A drone's battery slides into a bay from the rear, and this front wall stops it and squares up the two side walls; 500 are needed a year, outdoors. With the datum at the middle of the wall's front face, level with the floor's top, the floor has M3 nuts at x = ±34 mm, 7 mm in front; the side walls' inner faces stand at x = ±68.5 mm and have 3.4 mm holes 9 mm behind the datum, 25 and 100 mm up. The 3.9 kg pack bears on a rubber buffer 60 mm wide and 40 mm tall, stuck to the wall's rear and centred 35 mm up, with about 40 N under hard braking, and the drone's body begins 136 mm above the floor.

At 500 a year a press tool would not pay, so the wall is laser cut from 1.5 mm 5052 sheet, which bends without cracking at an inside radius of one thickness.

It stands 123 mm high, clear of the body. A foot, 101 mm wide, bends forward over the floor's nuts, away from the battery. Two returns bend back along the side walls, with their outer faces at 68.5 mm. They carry clinch nuts in 4.2 mm holes, so the side walls are screwed on from outside and no nut has to be held inside the bay.

The returns also stiffen the wall's edges against the battery's push. The sheet stays whole behind the buffer, which ends 55 mm up. Three 36 x 12 mm slots lie above it, the lowest centred at 76 mm.

The model, in build123d:

```python
"""Bay front."""

from math import cos, radians, sin, tan
from build123d import *

DRAFT = 1
CLEAR = {2.5: 2.9, 3: 3.4, 4: 4.5}  # ISO 273 clearance holes
BAY_W = 140
BAY_H = 123
WALL_T = 1.5
BAY_FLANGE = 11
FLANGE_HOLE = 7
FRONT_SCREW_X = (-34, 34)
CORNER_SCREW_Z = (25, 100)
RETURN_L, RETURN_HOLE = 14, 9
FRONT_SLOTS, FRONT_SLOT = [(-27, 100), (27, 100), (0, 76)], (36, 12)
CLINCH_HOLE = 4.2
CUT = Mode.SUBTRACT


def lean(height, angle=DRAFT):
    return abs(height) * tan(radians(angle))


def polar(r, angle):
    return r * cos(radians(angle)), r * sin(radians(angle))


def outline(points, plane=Plane.XY, corner=0):
    with BuildSketch(plane) as sketch:
        Polygon(*points, align=None)
        if corner:
            fillet(sketch.vertices(), corner)
    return sketch.sketch


def turned(profile, plane=Plane.XY, arc=360, mode=Mode.ADD):
    """Revolves (radius, height) points about the plane's normal, starting from its x."""
    section = Plane(plane.origin, plane.x_dir, -plane.y_dir)
    return revolve(outline(profile, section), Axis(plane.origin, plane.z_dir), arc, mode=mode)


def posts(spots, d, root, tip, draft=DRAFT, plane=Plane.XY, mode=Mode.ADD):
    """Round bosses, or holes, of diameter d at the tip; they widen toward the root by their draft."""
    with BuildPart(mode=Mode.PRIVATE) as post:
        turned([(0, root), (d / 2 + lean(tip - root, draft), root), (d / 2, tip), (0, tip)])
    add([post.part.moved(plane.location * Pos(*spot)) for spot in spots], mode=mode)


def holes(spots, d, start, end, plane=Plane.XY):
    posts(spots, d, start, end, 0, plane, CUT)


def bent_flange(plane, thickness, angle, length, width):
    """A bend of one thickness inner radius and its flange. The flat ends at the plane's origin, running along x; it bends toward y."""
    with BuildSketch(plane) as section:
        with BuildLine():
            outer = CenterArc((0, 2 * thickness), 2 * thickness, -90, angle)
            inner = CenterArc((0, 2 * thickness), thickness, -90, angle)
            run = Vector(*polar(length, angle))
            Polyline(outer @ 1, outer @ 1 + run, inner @ 1 + run, inner @ 1)
            Line(inner @ 0, outer @ 0)
        make_face()
    extrude(section.sketch, width / 2, both=True)


FRONT_FLAT = BAY_W - 6 * WALL_T
FRONT_FOOT, RETURN_H, RETURN_Z = FRONT_FLAT - 30, BAY_H - 20, BAY_H / 2 + 5


def front_face():
    with BuildSketch() as face:
        with Locations((0, 2 * WALL_T)):
            Rectangle(FRONT_FLAT, BAY_H - 2 * WALL_T, align=(Align.CENTER, Align.MIN))
        with Locations(*FRONT_SLOTS):
            SlotOverall(*FRONT_SLOT, mode=CUT)
    return face.sketch


def bay_wall(face, foot, screws):
    """An upright wall with its outer face on y = 0, and a foot bent outward."""
    extrude(Plane.XZ * face, -WALL_T)
    bent_flange(Plane((0, WALL_T, 2 * WALL_T), (0, 0, -1), (-1, 0, 0)), WALL_T, 90, BAY_FLANGE - WALL_T, foot)
    holes([(x, -FLANGE_HOLE) for x in screws], CLEAR[3], 0, WALL_T)


with BuildPart() as front:
    bay_wall(front_face(), FRONT_FOOT, FRONT_SCREW_X)
    for s in (1, -1):
        bent_flange(Plane((s * FRONT_FLAT / 2, 0, RETURN_Z), (s, 0, 0), (0, 0, s)), WALL_T, 90, RETURN_L - 2 * WALL_T, RETURN_H)
    holes([(RETURN_HOLE, z) for z in CORNER_SCREW_Z], CLINCH_HOLE, -BAY_W, BAY_W, Plane.YZ)

result = front.part
```
